Running surface for the drive wheel of a heavy factory vehicle. It sits on a rigid iron core, 290 mm in diameter and 145 mm wide, and must bring the wheel to a running diameter of 350 mm, which the axle height fixes. It carries up to 16.9 kN on a flat floor, also while standing overnight, and up to 19 kN leaning on one edge as it crosses a step. It rolls at 1.25 m/s. At starts it passes 634 N·m from core to floor. The vehicle often turns on the spot, so the surface scrubs sideways under full load on dry concrete. Expect dust, some water and floor joints. The core goes back for a new surface when this one is worn. 300 a year.

Core and running diameter leave a ring 30 mm thick. I use the core's full 145 mm width. With its edges rounded 137 mm of it runs flat, which keeps the load at 16.9 kN/137 mm = 123 N for each millimetre.

The choice is the material. Soft rubber would flatten and drag under a standing load, and a bare iron rim would slip on concrete. Cast polyurethane of 93 Shore A carries this load, grips and resists scrubbing. It is poured into an open mould round the blasted and primed core and cures there, so it is bonded over the whole surface. Drive torque asks little of the bond: 634 N·m is 4.4 kN at the core's radius, or 0.03 MPa on average over 132,000 mm². Scrubbing loads it more, above the contact with the floor.

The outer edges are rounded to 4 mm. A sharp edge would be the first place to tear as the wheel scrubs round on the spot or leans on a step.

CAD program (build123d, mm):

```python
"""Tread."""

from functools import cache
from build123d import *

WHEEL_D = 350
WHEEL_W = 145
TREAD_EDGE = 4
CORE_D = 290


def chamfered(corners):
    """A half section, (radius, z) from corners (diameter, z) or (diameter, z, chamfer)."""
    plain, points = [Vector(c[0] / 2, c[1]) for c in corners], []
    for k, corner in enumerate(corners):
        if len(corner) == 3:
            points += [plain[k] + (other - plain[k]).normalized() * corner[2] for other in (plain[k - 1], plain[(k + 1) % len(plain)])]
        else:
            points.append(plain[k])
    return [(p.X, p.Y) for p in points]


def section(corners):
    with BuildSketch(Plane.XZ) as half:
        with BuildLine():
            Polyline(*chamfered(corners), close=True)
        make_face()
    return half.sketch


def tube(bore, d, z0, z1):
    return [(bore, z0), (d, z0), (d, z1), (bore, z1)]


@cache
def make_tread():
    with BuildPart() as tread:
        revolve(section(tube(CORE_D, WHEEL_D, 0, WHEEL_W)), Axis.Z)
        fillet(tread.edges().filter_by(GeomType.CIRCLE).group_by(SortBy.RADIUS)[-1], TREAD_EDGE)
    return tread.part


result = make_tread()
```
